Sixteen steel rollers, each 2.0 mm in diameter and 4.8 mm long, lie like spokes in a thrust bearing and need a carrier that keeps them radial and evenly spaced. Their centres sit 9.5 mm from the shaft axis, and their axes lie midway between two flat washers 2.0 mm apart. The carrier runs on a 12 h8 shaft (11.973 to 12.000 mm) inside a 26 mm recess.

It takes no axial load. The rollers push it round at up to 500 r/min in either direction, in oil or grease at up to 120 °C. Lifted out and shaken, either way up, it must not lose a roller, yet the rollers have to go in from one face during assembly. Production is 500,000 a year.

To guide a roller, the carrier must touch it at axis height; to keep it in, it must reach over it above and below. One pressed sheet of 0.25 mm 16MnCr5 does all three, with a trough between two flats.

Each pocket is one pierced window, 5.0 mm long. It is 2.08 mm wide on the trough walls, which guide. It narrows to 1.82 mm on the flats and 1.88 mm on the trough floor, which retain. Rollers snap in past the floor tabs, 0.06 mm a side. The flat tabs are 0.9 mm long, to hold a roller that tips and slides.

At 1.6 mm high, the cage clears each washer by 0.2 mm when centred. Both rims are folded back on themselves for stiffness, and the inner fold gives the 12.1 mm bore a smooth running band. The rim is 25.8 mm across.

Press tools suit the volume. Pockets are pierced after forming so that they keep their shape. Case hardening then resists rubbing and leaves a core that can spring.

The part in CadQuery (millimetres):

```python
"""Cage."""

import math

import cadquery as cq

CAGE_BORE = 12.1  # E11
CAGE_OD = 25.8  # c12
ROLLERS = 16
ROLLER_D = 2.0
ROLLER_L = 4.8
PITCH_R = 9.5
SHEET = 0.25
CAGE_H = 1.6  # lower than the rollers, so that it carries no thrust
RIM_H = 1.0
SEAM = SHEET
LIP_EDGE = 0.1
BEND_R = (SHEET + SEAM) / 2  # this and the trough's widths lie on the middle of the sheet
TROUGH_TOP = 2.4
TROUGH_FLOOR = 1.8
POCKET_L = ROLLER_L + 0.2
GUIDE_W = ROLLER_D + 0.08
FLAT_GAP = ROLLER_D - 0.18  # between the stiff tabs on the flats, which the roller never passes
FLOOR_GAP = ROLLER_D - 0.12  # the hardened bars spring aside here as the roller snaps in from below
FLAT_TAB = 0.9  # holds one end of a tipped roller, so that the other cannot slip out under a rim
FLOOR_TAB = 1.0  # under the roller
RAMP = 0.2
POCKET_R = 0.2


def bend(before, corner, after, d):
    """Start, middle and end of the bend at a corner, d to the left of the middle of the sheet."""
    before, corner, after = cq.Vector(*before), cq.Vector(*corner), cq.Vector(*after)
    a, b = (before - corner).normalized(), (after - corner).normalized()
    half = a.getAngle(b) / 2
    inward = (a + b).normalized()
    centre = corner + inward * (BEND_R / math.sin(half))
    radius = BEND_R - d if a.cross(b).z < 0 else BEND_R + d
    start, end = (corner + v * (BEND_R / math.tan(half)) for v in (a, b))
    scale = radius / BEND_R
    points = (
        centre + (start - centre) * scale,
        centre - inward * radius,
        centre + (end - centre) * scale,
    )
    return [(p.x, p.y) for p in points]


def cage_section():
    """The sheet from the bore to the outer lip, as radius and height above the roller axes."""
    level = (CAGE_H - SHEET) / 2
    inner, outer = (CAGE_BORE + SHEET) / 2, (CAGE_OD - SHEET) / 2
    fold = SHEET + SEAM
    low = level - RIM_H + SHEET + BEND_R  # the folds on the underside
    path = [
        (inner + fold, low), (inner + fold, level),
        (PITCH_R - TROUGH_TOP / 2, level), (PITCH_R - TROUGH_FLOOR / 2, -level),
        (PITCH_R + TROUGH_FLOOR / 2, -level), (PITCH_R + TROUGH_TOP / 2, level),
        (outer - fold, level), (outer - fold, low),
    ]

    def bends(d):
        """All bends of one face of the sheet, from the bore outwards."""
        folds = [
            [(x + d, low), (x + BEND_R, low - BEND_R + d), (x + fold - d, low)]
            for x in (inner, outer - fold)
        ]
        corners = [bend(*points, d) for points in zip(path, path[1:], path[2:])]
        return [folds[0]] + corners + [folds[1]]

    t = SHEET / 2
    section = cq.Workplane("XZ").moveTo(inner + t, CAGE_H / 2)
    for start, middle, end in bends(t):
        section = section.lineTo(*start).threePointArc(middle, end)
    section = section.lineTo(outer - t, CAGE_H / 2).lineTo(outer + t, CAGE_H / 2)
    for start, middle, end in reversed(bends(-t)):
        section = section.lineTo(*end).threePointArc(middle, start)
    return section.lineTo(inner - t, CAGE_H / 2).close()


def pocket_corners():
    """One pocket about its middle, x along the roller: three tabs and two guide faces a side."""
    end, middle = POCKET_L / 2, FLOOR_TAB / 2
    flat, guide, floor = FLAT_GAP / 2, GUIDE_W / 2, FLOOR_GAP / 2
    quarter = [(end, flat), (end - FLAT_TAB, flat), (end - FLAT_TAB - RAMP, guide), (middle + RAMP, guide), (middle, floor)]
    side = quarter + [(-x, y) for x, y in reversed(quarter)]
    return side + [(-x, -y) for x, y in side]


cage = cage_section().revolve(360, (0, 0, 0), (0, 1, 0))

# the edges of the two lips
cage = (
    cage.edges("%CIRCLE")
    .edges(">Z")
    .filter(lambda e: not CAGE_BORE / 2 + 2 * SHEET < e.radius() < CAGE_OD / 2 - 2 * SHEET)
    .fillet(LIP_EDGE)
)

corners = pocket_corners()
outline = cq.Sketch().polygon(corners + corners[:1]).vertices().fillet(POCKET_R).reset()
pocket = cq.Workplane("XY").placeSketch(outline).extrude(CAGE_H, both=True).val()
pockets = (
    cq.Workplane("XY")
    .polarArray(PITCH_R, 0, 360, ROLLERS)
    .eachpoint(lambda loc: pocket.moved(loc))
)

result = cage.cut(pockets)
```
